Datum: where the arm's axis meets the rail's outer face; x outward, z up.
- Job: carries a drone's folding arm on a frame rail.
- Rail: z = −17 to +28. M5 screws at (y ±26.5, z ±10), each in a steel sleeve for a 7 mm hole, with a 10 mm collar, rivet heads 6.4 × 0.9 mm at (±26.5, 0), a 20 mm cable port on the axis.
- Arm: its butt face meets the bracket at x = 118. Its tongue, 16.2 mm wide with linings and 7.5 mm in radius, turns on a 6 mm pin at x = 93, z = −13. Disc springs on the pin clamp the bracket on the linings, for 3.3 N m of drag; springs and nut sit outside on 14 mm washers.
- The arm folds 92 degrees down and needs a stop there.
- A lock sleeve, 45.5 mm outside, slides 14 mm over the bracket behind the butt. Its bore widens from 38.5 mm at the butt to 38.7 mm at its mouth.
- A 7 mm cable passes through.
- Load: 78 N upward at x = 573.
- Rain and spray; 1,000 a year.

At the rail the load is 78 N × 573 mm = 45 N m. It pulls on the two lower screws with about 600 N each, taken about the flange's upper edge. So the flange reaches up to 27.5 mm, and webs lead the screws' pull into the beam.

The beam is a hollow box, 42 × 44.5 mm at the rail, that tapers outward. Its walls are 3 to 4.5 mm, with up to 6 mm in the bevelled corners and 5.5 mm in the floor where the lower web lies under it. The cable runs inside. In glass-filled polyamide the bending stress at the rail is about 7 MPa. It rises to about 11 MPa beside the outer end of the slot in the beam's top. The slot's square corners raise that further, in compression under thrust. At the edge of the drain hole the floor's 4.2 MPa of tension triples to about 13 MPa.

The outer end is a round spigot for the sleeve, with two ears 4.4 mm thick for the pin. Thrust presses the butt faces together above the pin and loads the ears with about 1.3 kN, or 25 MPa under the pin.

The slot's back wall stops the fold. The slot is milled to 16.3 mm after moulding, since the linings need a closer fit than a drafted wall gives. The beam's top has a 49 × 12 mm slot. Rain and spray get in there. Without a drain, water would stand 4.5 mm deep at the rail, then run through the cable port into the rail. So the floor falls 1 mm toward the rail, and a 6 mm drain hole goes through it at x = 8 on the centre line. It is drilled from below, in the same clamping as the tongue's slot is milled.

The part in CadQuery (millimetres):

```python
"""Side hinge bracket. The origin lies on the arm's axis at the butt face, which is x = 118 in the brief; the rail's face is at x = -118 here."""

import math
import cadquery as cq

DRAFT = 1
SLIGHT = 0.6  # draft of deep cores and seats
BRACKET_L = 118
BRACKET_FLANGE = (4.5, 33)
BRACKET_BEAM_END = -36
BRACKET_BOLTS = [(y, z) for y in (-26.5, 26.5) for z in (-10, 10)]
GUSSET = [(-BRACKET_L, 21, -17.5, 27, 4), (BRACKET_BEAM_END, 17.5, -17.5, 18.5, 6.5)]  # side bracket: x, half width, bottom, top, bevel
GUSSET_ROOM = [(-BRACKET_L, 18, -14.5, 24, 2.5), (BRACKET_BEAM_END + 0.5, 13.5, -13.5, 14, 7)]
GUSSET_SLOT = (-96, -47, -6, 6)
FLANGE_WEBS, WEB_ROOT = [(-19.2, -15.3, -56), (-2, 2, -80)], 12  # bottom, top and reach of the webs that lead the bolts' pull into the beam
PLATE_RIVETS, RIVET_RECESS = [(-26.5, 0), (26.5, 0)], (7, 1.2)
BRACKET_SLEEVE_D = 7
SPIGOT_D, SPIGOT_BORE = 38, 30
PIN_X = -25
PIN_Z = -13
PIN_D = 6
TONGUE_HALF = 7.5
EAR_GAP, EAR_HALF, EAR_BACK, EAR_FRONT, EAR_BOTTOM, EAR_TOP = 8.15, 12.55, -38, -16, -26, -4
SLOT_BACK = PIN_X - TONGUE_HALF - 0.45
ROOT_HEAD = 12


def tan(degrees):
    return math.tan(math.radians(degrees))


def both_sides(half):
    """A closed outline from its right half."""
    return [*half, *[(-x, y) for x, y in reversed(half) if x]]


def box_points(x0, x1, y0, y1):
    return [(x0, y0), (x1, y0), (x1, y1), (x0, y1)]


def drafted(points, start, end, draft=DRAFT, plane="XY"):
    """A prism that narrows from start to end."""
    return cq.Workplane(plane).workplane(offset=start).polyline(points).close().extrude(end - start, taper=draft)


def parted(points, half, draft=DRAFT):
    """A prism that narrows to both sides of its parting plane."""
    return drafted(points, 0, half, draft, "XZ").mirror("XZ", union=True)


BRACKET_ROOT = -BRACKET_L


def lock_radius(x):
    """Spigot and root lie on one cone, which has the draft of the sleeve's bore."""
    return SPIGOT_D / 2 + (ROOT_HEAD - x) * tan(SLIGHT)


def spigot_room():
    back = BRACKET_BEAM_END + 0.5
    bore = (
        cq.Workplane("XZ")
        .polyline([(0, 0), (0, -SPIGOT_BORE / 2), (back, -SPIGOT_BORE / 2 - back * tan(DRAFT)), (back, 0)])
        .close()
        .revolve(360, (0, 0), (1, 0))
    )
    return (
        bore
        .cut(drafted(box_points(-20, 20, -20, EAR_TOP), BRACKET_BEAM_END, EAR_FRONT, SLIGHT, "YZ"))
        # The back of the gap between the ears stops the fold. The drag of the tongue's linings takes up the 4.5 J of an arm that is let go.
        .union(drafted(box_points(-EAR_GAP, EAR_GAP, -50, 0), 0, SLOT_BACK, SLIGHT, "YZ"))
    )


def bracket_ends(beam, top):
    """Flange, spigot and ears, on the beam."""
    thick, wide = BRACKET_FLANGE
    tip = BRACKET_BEAM_END
    rail_face = cq.Workplane("YZ", origin=(BRACKET_ROOT, 0, 0))
    body = beam.union(parted(box_points(BRACKET_ROOT - 2, BRACKET_ROOT + thick, FLANGE_WEBS[0][0], top), wide, SLIGHT))
    body = body.cut(rail_face.rect(100, 100).extrude(-5))
    spigot = (
        cq.Workplane("XY")
        .polyline([(tip - 2, 0), (tip - 2, SPIGOT_D / 2 - 2), (tip, lock_radius(tip)), (-0.8, lock_radius(0)), (0, lock_radius(0) - 0.8), (0, 0)])
        .close()
        .revolve(360, (0, 0), (1, 0))
    )
    ears = parted([(EAR_BACK, PIN_Z), (EAR_BACK, EAR_BOTTOM), (PIN_X - 6, EAR_BOTTOM), (PIN_X + 3, PIN_Z - 8), (EAR_FRONT, PIN_Z - 4), (EAR_FRONT, PIN_Z)], EAR_HALF)  # 3 mm proud of the sleeve
    body = body.union(spigot).union(ears)
    for side in (-1, 1):  # recesses for the pin's springs and nut
        body = body.cut(drafted(box_points(tip + 1.5, PIN_X + 7.5, -30, EAR_TOP - 1.5), side * 21, side * EAR_HALF, plane="XZ"))
    return (
        body
        .cut(spigot_room())
        .cut(cq.Workplane("YZ", origin=(BRACKET_ROOT, 0, 0)).pushPoints(BRACKET_BOLTS).circle(BRACKET_SLEEVE_D / 2).extrude(thick + 1))
        .cut(cq.Workplane("YZ", origin=(BRACKET_ROOT, 0, 0)).pushPoints(PLATE_RIVETS).circle(RIVET_RECESS[0] / 2).extrude(RIVET_RECESS[1]))
    )


def flange_web(low, high, reach):
    """A three-cornered web on each side of the beam."""
    wide, foot = BRACKET_FLANGE[1], BRACKET_ROOT + BRACKET_FLANGE[0]
    plan = (
        cq.Workplane("XY", origin=(0, 0, -50))
        .polyline([(BRACKET_ROOT, -wide), (foot + 2, -wide), (reach, -WEB_ROOT), (reach + 1, 0), (reach, WEB_ROOT), (foot + 2, wide), (BRACKET_ROOT, wide)])
        .close()
        .extrude(100)
    )
    return parted(box_points(BRACKET_ROOT - 2, reach + 2, low, high), wide, SLIGHT).intersect(plan)


def gusset(rows):
    (x0, *root), (x1, *tip) = rows

    def section(half, low, high, edge):
        return both_sides([(0, low), (half - edge, low + 0.3), (half, low + edge), (half, high - edge), (half - edge, high - 0.3), (0, high)])

    return (
        cq.Workplane("YZ", origin=(x0, 0, 0))
        .polyline(section(*root)).close()
        .workplane(offset=x1 - x0)
        .polyline(section(*tip)).close()
        .loft(ruled=True)
    )


def side_bracket_moulding():
    beam = gusset(GUSSET)
    for sizes in FLANGE_WEBS:
        beam = beam.union(flange_web(*sizes))
    return (
        bracket_ends(beam, GUSSET[0][3] + 0.5)
        .cut(gusset(GUSSET_ROOM))
        .cut(drafted(box_points(*GUSSET_SLOT), 30, 5))
    )


pin_hole = cq.Workplane("XZ", origin=(PIN_X, EAR_HALF, PIN_Z)).circle(PIN_D / 2).extrude(2 * EAR_HALF)
drain_hole = cq.Workplane("XY", origin=(8 - BRACKET_L, 0, -20)).circle(3).extrude(8)  # through the floor, near its low end
ear_slot = cq.Workplane("XY", origin=(0, 0, EAR_BOTTOM)).polyline(box_points(SLOT_BACK, 0, -EAR_GAP, EAR_GAP)).close().extrude(-EAR_BOTTOM)

moulding = side_bracket_moulding()

result = moulding.cut(ear_slot).cut(pin_hole).cut(drain_hole)
```
